A toy excavator's boom is lifted by a water cylinder that hangs under it, barrel uppermost. Design that barrel; distances run from its pivot toward the rod. It swings on 5 mm trunnions in 5.3 mm seats inside the boom, whose inner faces are 13.6 mm apart; the seats end 11.15 mm from the middle.

Behind the pivot, a post of the boom stands about 12 mm away. In front of the barrel there is open air. The supply is a soft tube, 3.5 x 2 mm, without a clamp. The seal, 9.9 mm across for a 9.5 mm bore, has its face between 4.9 and 28.5 mm, with 5.5 mm of piston beyond. A collar of 12.1 mm bore grips the mouth through two opposite windows, 5.3 x 2.5 mm, centred 2.5 mm behind the mouth's edge. It works at 0.7 to 1.5 bar and sees 10 bar if a child blocks the boom. One per toy, 60,000 a year.

Where the tube joins decides this barrel. A nipple on the closed end would stand about 9.5 mm behind the pivot and leave the tube no room to bend before the post. So the nipple stands on the side, 5.2 mm from the pivot, and its tip is 13.5 mm off the barrel's axis, in the open. There it still feeds the closed end of the bore.

The bore runs from 4.5 to 34.6 mm, which keeps the whole piston inside at full stroke. It is drawn straight from a side core, since a drafted bore this long would lose squeeze toward the mouth.

At 10 bar the piston pushes with 71 N. A web, 2.8 mm thick, joins the trunnions to the closed end and passes that thrust on. Polypropylene with 1.2 mm walls sees 4.5 MPa of hoop stress at the bore. Lugs at the mouth lock into the collar. The mould parts through the nipple, and a second side core forms its 1.2 mm water way.

The model, in CadQuery:

```python
"""Boom cylinder barrel. X runs from its pivot toward the rod, which is downward in the toy; Y points forward, Z along the pivot."""

import math
import cadquery as cq

WALL = 1.5
DRAFT, RIB_DRAFT = 1.0, 0.75  # degrees: outer walls; ribs and bosses
SIDE_PLAY = 0.3
LEAD = 0.3  # lead-in chamfers
SLAVE_BORE = 9.5
BARREL_WALL = 1.2
BORE_LEAD = 0.5
LONG_ROOM = (4.5, 34.6)
PISTON_DISC = 1.0
TRUNNION = 5
TRUNNION_END = 11
TRUNNION_WEB = 2.8
BANDS, BAND_WIDE, BAND_HIGH = (1.2, 3.6), 1.2, 0.15  # round the barrel's closed end
LUG = (-3.6, -1.4, 2.5)
LUG_HIGH = 1.3
NIPPLE = 2.6
NIPPLE_BARB = 3.2
NIPPLE_LONG = 6
NIPPLE_FOOT = 4.6
WATER_WAY = 1.2
ARM_HALF = 8.3


def lean(height, angle=DRAFT):
    """How far a drafted wall leans in over its height."""
    return abs(height) * math.tan(math.radians(angle))


def barrel(bore, room):
    """A tube with one closed end, and two lugs at its mouth for the collar."""
    (closed, mouth), r = room, bore / 2 + BARREL_WALL
    tube = (
        cq.Workplane("XY")
        .polyline([(closed - BARREL_WALL - lean(r), 0), (closed - BARREL_WALL, r), (mouth - lean(r), r), (mouth, 0)])
        .close()
        .revolve(360, (0, 0, 0), (1, 0, 0))
        .edges("%CIRCLE")
        .edges("<X")
        .fillet(BARREL_WALL)
    )
    lugs = (
        cq.Workplane("XY", origin=(mouth + (LUG[0] + LUG[1]) / 2, 0, 0))
        .box(LUG[1] - LUG[0], 2 * bore, 2 * LUG[2])
        .intersect(cq.Workplane("YZ").circle(r + LUG_HIGH).extrude(mouth))
    )
    tube = tube.union(lugs)
    for x in BANDS:
        tube = tube.union(cq.Workplane("YZ", origin=(closed + x, 0, 0)).circle(r + BAND_HIGH).extrude(BAND_WIDE))
    return tube


def trunnions(room):
    """Drafted pins with a lead-in at each tip, and the web that joins them to the barrel."""
    tip = TRUNNION / 2 - lean(TRUNNION_END, RIB_DRAFT)
    peg = (
        cq.Workplane("XZ")
        .polyline([(0, 0), (TRUNNION / 2, 0), (tip, TRUNNION_END - LEAD), (tip - LEAD, TRUNNION_END), (0, TRUNNION_END)])
        .close()
        .revolve(360, (0, 0, 0), (0, 1, 0))
    )
    web = (
        cq.Workplane("XY", origin=((room[0] + 1) / 2, 0, 0))
        .rect(room[0] + 1, TRUNNION_WEB)
        .extrude(ARM_HALF - WALL - SIDE_PLAY, taper=RIB_DRAFT)
    )
    return peg.union(web).mirror("XY", union=True)


def side_nipple_at(bore, room):
    """Where the upright nipple stands along the barrel, and the height of its tip."""
    return room[0] + WATER_WAY / 2 + 0.1, bore / 2 + BARREL_WALL + WALL + NIPPLE_LONG


def side_nipple(bore, room):
    """A spout with two barbs on its foot, which the tube is pushed over."""
    x, tip = side_nipple_at(bore, room)
    root = tip - NIPPLE_LONG
    barbs = [(r, root + NIPPLE_LONG * k / 3) for k in (1, 2) for r in (NIPPLE / 2, NIPPLE_BARB / 2)]
    return (
        cq.Workplane("XY", origin=(x, 0, 0))
        .polyline([(0, 0), (NIPPLE_FOOT / 2, 0), (NIPPLE_FOOT / 2, root), (NIPPLE_BARB / 2, root), *barbs, (NIPPLE / 2 - 0.1, tip), (0, tip)])
        .close()
        .revolve(360, (0, 0, 0), (0, 1, 0))
    )


def water_way(bore, room):
    x, tip = side_nipple_at(bore, room)
    return cq.Workplane("XZ", origin=(x, tip, 0)).circle(WATER_WAY / 2).extrude(tip - (bore / 2 - 1))


def bored(bore, room):
    """The bore, with a long lead-in that eases the lips in."""
    (closed, mouth), r = room, bore / 2
    return (
        cq.Workplane("XY")
        .polyline([(mouth, 0), (mouth, r + BORE_LEAD), (mouth - PISTON_DISC, r), (closed, r), (closed, 0)])
        .close()
        .revolve(360, (0, 0, 0), (1, 0, 0))
    )


result = (
    barrel(SLAVE_BORE, LONG_ROOM)
    .union(trunnions(LONG_ROOM))
    .union(side_nipple(SLAVE_BORE, LONG_ROOM))
    .cut(water_way(SLAVE_BORE, LONG_ROOM))
    .cut(bored(SLAVE_BORE, LONG_ROOM))
)
```
